At the front of an underwater crawler, this wheel turns the rubber track round and takes its tension. From the track's middle plane, the belt offers a 20 mm wide channel whose drive bars lie 89 mm from the wheel's axis, their noses rounded to 7 mm radius about the belt's cords, at 41 mm pitch with open pockets between, and guide horns that start 11 mm out on each side and reach in to a radius of 68 mm. The wheel turns between fork faces 26.5 mm out on two flanged bushes, each 25.08 mm outside, 18 mm long, with a flange 34 mm across and 3.5 mm thick, and needs 0.5 mm of play at each side; the axle load is 3.5 kN, with 7.7 kN peaks, in gritty water, and we build 120 a year.

The wheel has to fit between the horns and still be wide at the axle. So the rim is a plain disc, 178 mm in diameter and 18 mm wide, which leaves 1 mm to each wall of the channel and 2 mm to the horns' roots.

The hub is 70 mm across and 45 mm long. That length is the fork's 53 mm less two bush flanges and the play. It stays 33 mm inside the horns' tips. The 25 mm bore runs straight through, so both bush seats are cut in line, and its chamfered mouths start the bushes.

Acetal suits gritty water and runs against the drive bars without rusting. The rim touches only the bars' noses. At 3.5 kN each run of the belt pulls 1,750 N, so a bar presses with 1,750 × 41 / 96 = 750 N on the 16 mm between the rim's chamfers, or 47 N/mm. Against bare steel bars, with a modulus of 2,800 MPa for acetal, this line contact peaks at about 85 MPa, and at 7.7 kN at 126 MPa. Acetal begins to yield in such a contact at about 1.8 × 65 = 117 MPa. So it carries the 3.5 kN, but the 7.7 kN peaks go 8% over and can leave shallow marks, some hundredths of a millimetre deep. Look at the rim whenever the bushes are changed, and renew the wheel if the bars have worn flats in it. One hundred and twenty a year are turned from sawn blanks, with no mould to pay for.

The part in FreeCAD (millimetres):

```python
"""Idler."""

import FreeCAD as App
import Part
from FreeCAD import Vector

CHANNEL_DEPTH = 3
TOOTH_W = 18
IDLER_R = 86
BUSH_D = 25
BUSH_LIP = 3.5
FORK_X = 26.5
Z = Vector(0, 0, 1)


def outline(points):
    vertices = [Vector(r, 0, z) for r, z in points]
    return Part.Face(Part.makePolygon(vertices + vertices[:1]))


IDLER_HUB = FORK_X - 0.5 - BUSH_LIP
_half = [(IDLER_R + CHANNEL_DEPTH, TOOTH_W / 2 - 1), (IDLER_R + CHANNEL_DEPTH - 1, TOOTH_W / 2), (35, TOOTH_W / 2), (35, IDLER_HUB - 1), (34, IDLER_HUB),
         (BUSH_D / 2 + 0.5, IDLER_HUB), (BUSH_D / 2, IDLER_HUB - 0.5)]
IDLER = [(r, -z) for r, z in _half[::-1]] + _half

result = outline(IDLER).revolve(Vector(0, 0, 0), Z, 360)
Part.show(result)
```
